Background: a robot gripper's drive and links need covering against fingers and dirt. Two identical halves do it, so 200 a year.

Datum: gripper's mounting face, z toward the fingertips, y the opening direction, x outward from the middle; mm.
- The half is carried by a side plate, outer face at x 9.2, with M3 threads at (y, z) = (±28, 30), (±35, 45) and (±30, 86).
- Base disc Ø63 up to z 8; the shell starts above it.
- M6 screw heads Ø10 × 6 on the disc at x 17.7, y ±17.7.
- Side plates begin at z 8, where they reach to y ±29, and widen to about y ±43 at z 48.
- Servo Ø28 on the axis up to z 35.
- Links 10 thick, centred on x 0, swing out sideways and forward from z 50 on.
- A Ø4 lead enters from the side at x 0, z 31.
- Knocks only; indoors; visible.

Because both halves are alike, one tool makes 200 a year, and ABS moulding pays. The shape is symmetrical about y 0, so the second half is the first one turned round.

The wall is 2.4 mm. The outside swells from 74 mm wide at z 9 to 99 mm at z 55, just above the side plate's widest point, and narrows to 84 mm at z 99. The sides are drafted toward x.

Six bosses stand on the side plate. The screw heads sink into wells, on seats 8.5 mm above the plate for the lower four and 4.5 mm for the upper two, where the shell is thinner.

From z 50 up, the edge is cut back to x 6 and leaves 1 mm beside the links. Smaller cutouts at the bottom clear the side plates and M6 heads. A half-round notch in each edge makes a Ø5 hole for the lead. The edges stop 0.1 mm short of the middle, so the halves never force each other apart.

The links are not covered against fingertips, and neither links nor drive against dirt: from z 50 up, a slot 12 mm wide stays open between the halves. As the gripper opens, each outer link comes down on the slot's lower end, from about 28 mm to 8 mm, and can crush a fingertip. A stiff shell cannot close the links' own way, so each half carries a hand-crush warning on its outer face: a bought yellow label 20 mm high (ISO 7010 W024), since a sign moulded in the shell's own colour would hardly show. It sticks in a triangular seat 0.3 mm deep, which shields its edges and leaves 2.1 mm of wall, and it stands upright when the fingertips point down.

The label warns but covers nothing, so the gripper's instructions must keep hands off while it has power. They must also have the links and the drive's screw brushed clean through the slot at each service, with the power off. The need for cover is still missed at the slot. To meet it would take a soft sleeve round the moving links, a piece of its own; the lead engineer must choose between that and the open slot before the tool is ordered.

The part in build123d (millimetres):

```python
"""Gripper shell. One of two like halves, screwed to a side plate."""

import math
from build123d import *

CUT = Mode.SUBTRACT
HOME = Location()
SIDE = Rot(90, 0, 0)  # a sketch's x and y become x and z
CLEAR = {2.5: 2.7, 3: 3.4, 4: 4.5, 5: 5.5, 6: 6.6}
DRAFT = 1
COVER_WALL = 2.4
KNUCKLE = 10
KNUCKLE_ROOM = 10.4
CHEEK = 4
FINGER = KNUCKLE_ROOM + 2 * CHEEK
COUPLING = 8
SHELL_ROWS = ((9, 52, 74), (30, 50, 90), (55, 45, 99), (80, 38, 94), (99, 32, 84))  # z, thickness, width
SHELL_SCREWS = ((28, 30, 17.7), (35, 45, 17.7), (30, 86, 13.7))  # y, z, seat of the head
SHELL_WINDOWS = ((120, 60, 80, KNUCKLE / 2 + 1), (64, 12, COUPLING, FINGER / 2 + 0.5), (49, 12, COUPLING, 23))  # knuckles, side plates, flange screws
SHELL_GAP, SHELL_LEAD = 0.1, 31
WARNING, WARNING_SEAT = ((0, 52.1, 2), (13.2, 75, 2), (-13.2, 75, 2)), 0.3  # y, z, corner radius, and depth: seat of the hand-crush label, 20 high


def corners(dx, dy, x=0.0, y=0.0):
    """The four points of a dx by dy pattern about x, y."""
    return [(x + i * dx / 2, y + k * dy / 2) for i, k in ((1, 1), (-1, 1), (-1, -1), (1, -1))]


def disc(d, z0, z1, points=((0, 0),), at=HOME, mode=Mode.ADD):
    """A cylinder from z0 to z1 at each point of the frame at."""
    with Locations(*[at * Pos(x, y, (z0 + z1) / 2) for x, y in points]):
        Cylinder(d / 2, abs(z1 - z0), mode=mode)


def bore(d, z0, z1, points=((0, 0),), at=HOME):
    disc(d, z0, z1, points, at, CUT)


def outline(points):
    """A sketch through corners (x, y), or (x, y, fillet radius)."""
    with BuildSketch() as plan:
        with BuildLine():
            Polyline(*[p[:2] for p in points], close=True)
        make_face()
        for x, y, radius in (p for p in points if len(p) > 2):
            fillet(plan.vertices().sort_by_distance((x, y, 0))[0], radius)
    return plan.sketch


def drafted(sketch, z0, z1, taper=DRAFT, at=HOME, mode=Mode.ADD):
    """Extrudes a sketch from z0 to z1; it narrows from z0 on, or widens with a negative taper."""
    extrude(at * Pos(0, 0, z0) * sketch, z1 - z0, taper=taper, mode=mode)


def cone(d, z0, z1, points, taper=DRAFT, at=HOME, mode=Mode.ADD):
    """A moulded boss or core pin at each point, of diameter d at z0."""
    for point in points:
        turned([(0, z0), (d, z0), (d - 2 * abs(z1 - z0) * math.tan(math.radians(taper)), z1), (0, z1)], at * Pos(point), mode)


def turned(profile, at=HOME, mode=Mode.ADD, arc=360):
    """Revolves corners (diameter, z), or (diameter, z, fillet radius), about the z axis of at."""
    section = outline([(p[0] / 2, *p[1:]) for p in profile])
    revolve(at * Rot(90, 0, 0) * section, Axis.Z.located(at), arc, mode=mode)


ACROSS = Location(Plane.YZ)  # a sketch's x and y become y and z


def both_sides(points):
    return [(side * p[0], p[1]) for side in (1, -1) for p in points]


def gripper_body(wall):
    """Half of the gripper's outside, drafted along x; with wall, the room inside it."""
    last = len(SHELL_ROWS) - 1
    with BuildPart() as part:
        for k, (z, thick, wide) in enumerate(SHELL_ROWS):
            x, y, end = thick / 2 - wall, wide / 2 - wall, (k == 0) - (k == last)
            with BuildSketch(Plane(Pos(0, 0, z + end * wall) * Rot(0, -1.5 * end, 0))):
                add(outline([(-10, -y - 0.3), (x, 0.6 - y, 11 - wall), (x, y - 0.6, 11 - wall), (-10, y + 0.3)]))
        loft()
        fillet(part.faces().sort_by(Axis.Z)[-1].edges().sort_by(Axis.X)[1:], 7 - wall)
    return part.part


with BuildPart() as room:
    add(gripper_body(COVER_WALL))
    cone(9, FINGER / 2, 40, both_sides(SHELL_SCREWS), -DRAFT, ACROSS, CUT)
with BuildPart() as seat:  # follows the outside; so shallow that it needs no draft
    drafted(outline(WARNING), FINGER / 2, 40, 0, ACROSS)
    add(gripper_body(WARNING_SEAT), mode=CUT)
with BuildPart() as part:
    add(gripper_body(0))
    add(room.part, mode=CUT)
    add(seat.part, mode=CUT)
    split(bisect_by=Plane.YZ.offset(SHELL_GAP))
    for wide, long, z, deep in SHELL_WINDOWS:
        drafted(outline(corners(wide, long, 0, z)), 0, deep, 3, ACROSS, CUT)
    bore(5, -60, 60, [(0, SHELL_LEAD)], SIDE)
    for row in SHELL_SCREWS:
        cone(CLEAR[3], row[2], 0, both_sides([row]), -DRAFT, ACROSS, CUT)
        cone(5.8, row[2], 40, both_sides([row]), -DRAFT, ACROSS, CUT)

result = part.part
```
